This is the upper half of a wired hand control with five keys. Heights count from the control's back, X from its middle toward the wide end. The lower half ends at a height of 10 mm, with an outline of two arcs joined by straight lines, radius 23 at X -27 and 29 at X 21, and a lip 1.2 mm high set 1.25 mm in. Rubber keys rise to 22.8 mm from a mat whose top is at 18.5: 12 x 7 mm at X -19.5, 7 x 13 at X -3, and three of 9.5 mm diameter at X 13, Y ±11 and X 27. The key board's top is at 8.6 mm, and 2.2 mm tapping screws pass it at X -13 and 29, Y ±12.5. A cable guard with a 7.5 mm neck leaves at the narrow end on the joint line. A 0.5 mm film covers the face. It will be held, squeezed and dropped; 2,000 a year.

A thin rounded case with screw posts inside is a moulding, and ABS stands being dropped. The walls are 2.2 mm with 2° of draft, and the top edge has a 7 mm radius for the hand.

The top is at 21 mm. A recess 0.5 mm deep takes the film, and 2 mm of plastic remains over the key mat. The key openings are 0.3 mm larger all round than the keys, so these move freely.

Four posts reach down to the board and clamp it when the screws are driven from below. Their holes taper from 1.8 to 1.6 mm, so the screws cut their own thread. At the joint a step 1.35 mm deep fits over the other half's lip with 0.15 mm of play, which keeps the halves in line under a squeeze. Half of the cable guard's hole is cut in the narrow end, so the guard is trapped as the case closes.

CAD program (build123d, mm):

```python
"""Remote front."""

import functools
from math import asin, atan2, cos, degrees, dist, hypot, radians, sin, tan
from build123d import *

BOARD_T = 1.6
REMOTE_PLAN = [(-27, 0, 23), (21, 0, 29)]
REMOTE_SPLIT, REMOTE_HEIGHT, REMOTE_EDGE, REMOTE_WALL = 10, 21, 7, 2.2
FACE_INSET, FACE_T = 8, 0.5
KEYS = [(-19.5, 0, 12, 7), (-3, 0, 7, 13), (13, 11, 9.5, 9.5), (13, -11, 9.5, 9.5), (27, 0, 9.5, 9.5)]  # x, y, length, width
REMOTE_CEILING = REMOTE_HEIGHT - FACE_T - 2
REMOTE_BOSSES = [(x, y) for x in (-13, 29) for y in (-12.5, 12.5)]
KEY_BOARD_Z = 7
KEY_PLAY = 0.3
JOINT_INSET = 1.25
JOINT_H = 1.2
JOINT_PLAY = 0.15
BOOT_NECK = 7.5
UP, DOWN = (Align.CENTER, Align.CENTER, Align.MIN), (Align.CENTER, Align.CENTER, Align.MAX)


def polar(r, angle, centre=(0, 0)):
    return centre[0] + r * cos(radians(angle)), centre[1] + r * sin(radians(angle))


def grown(circles, by):
    return [(x, y, r + by) for x, y, r in circles]


def tangents(circles):
    """Start, end and heading of each straight run from one circle to the next."""
    runs = []
    for (ax, ay, ar), (bx, by, br) in zip(circles, circles[1:]):
        heading = degrees(atan2(by - ay, bx - ax) - asin((br - ar) / hypot(bx - ax, by - ay)))
        runs.append((polar(ar, heading - 90, (ax, ay)), polar(br, heading - 90, (bx, by)), heading))
    return runs


def turn(r, before, after):
    return (after - before) % 360 if r > 0 else -((before - after) % 360)


def outline(circles):
    """The face inside a closed chain of circles."""
    runs = tangents([*circles, circles[0]])
    with BuildSketch() as sketch:
        with BuildLine():
            for (x, y, r), before, after in zip(circles, runs[-1:] + runs, runs):
                if dist(before[1], after[0]) > 1e-6:
                    ThreePointArc(before[1], polar(r, before[2] + turn(r, before[2], after[2]) / 2 - 90, (x, y)), after[0])
                Line(after[0], after[1])
        make_face()
    return sketch.sketch


def boss(root, tip, height, blend):
    """A drafted post that blends into the wall at z = 0."""
    with BuildPart() as post:
        Cone(root, tip, height, align=UP)
        Cylinder(root + blend + 0.1, 0.5, align=DOWN)
        fillet(post.edges().filter_by_position(Axis.Z, 0, 0).sort_by(SortBy.LENGTH)[0], blend)
    return post.part


@functools.cache
def remote_half(inset, to):
    """From the joint line to the height to, with a rounded edge."""
    with BuildPart() as half:
        with BuildSketch(Plane.XY.offset(REMOTE_SPLIT)):
            add(outline(grown(REMOTE_PLAN, -inset)))
        with BuildSketch(Plane.XY.offset(to)):
            add(outline(grown(REMOTE_PLAN, -inset - abs(to - REMOTE_SPLIT) * tan(radians(2)))))
        loft(ruled=True)
        fillet(half.edges().group_by(Axis.Z)[-1 if to > REMOTE_SPLIT else 0], REMOTE_EDGE - inset)
    return half.part


def remote_step(inset, height):
    with BuildPart() as step:
        with BuildSketch(Plane.XY.offset(REMOTE_SPLIT)):
            add(outline(grown(REMOTE_PLAN, -inset)))
        extrude(amount=height)
    return step.part


REMOTE_END = REMOTE_PLAN[0][0] - REMOTE_PLAN[0][2]


def remote_cable_hole():
    with BuildPart() as hole:
        with Locations(Plane.YZ.offset(REMOTE_END - 0.5) * Pos(0, REMOTE_SPLIT)):
            Cylinder(BOOT_NECK / 2, 5, align=UP)
    return hole.part


def key_outlines(play):
    with BuildSketch() as keys:
        for x, y, length, width in KEYS:
            with Locations((x, y)):
                if length == width:
                    Circle(length / 2 + play)
                else:
                    SlotOverall(max(length, width) + 2 * play, min(length, width) + 2 * play, rotation=90 * (width > length))
    return keys.sketch


with BuildPart() as front:
    add(remote_half(0, REMOTE_HEIGHT))
    add([remote_half(REMOTE_WALL, REMOTE_CEILING), remote_step(JOINT_INSET - JOINT_PLAY, JOINT_H + JOINT_PLAY), remote_cable_hole()], mode=Mode.SUBTRACT)
    with BuildSketch(Plane.XY.offset(REMOTE_HEIGHT)):
        add(outline(grown(REMOTE_PLAN, -FACE_INSET)))
    extrude(amount=-FACE_T, mode=Mode.SUBTRACT)
    with BuildSketch(Plane.XY.offset(REMOTE_CEILING)):
        add(key_outlines(KEY_PLAY))
    extrude(amount=3, mode=Mode.SUBTRACT)
    with Locations(*((x, y, REMOTE_CEILING) for x, y in REMOTE_BOSSES)):
        add(boss(2.5, 2.3, REMOTE_CEILING - KEY_BOARD_Z - BOARD_T, 0.5), rotation=(180, 0, 0))
    with Locations(*((x, y, KEY_BOARD_Z + BOARD_T) for x, y in REMOTE_BOSSES)):
        Cone(0.9, 0.81, 9.5, align=UP, mode=Mode.SUBTRACT)

result = front.part
```
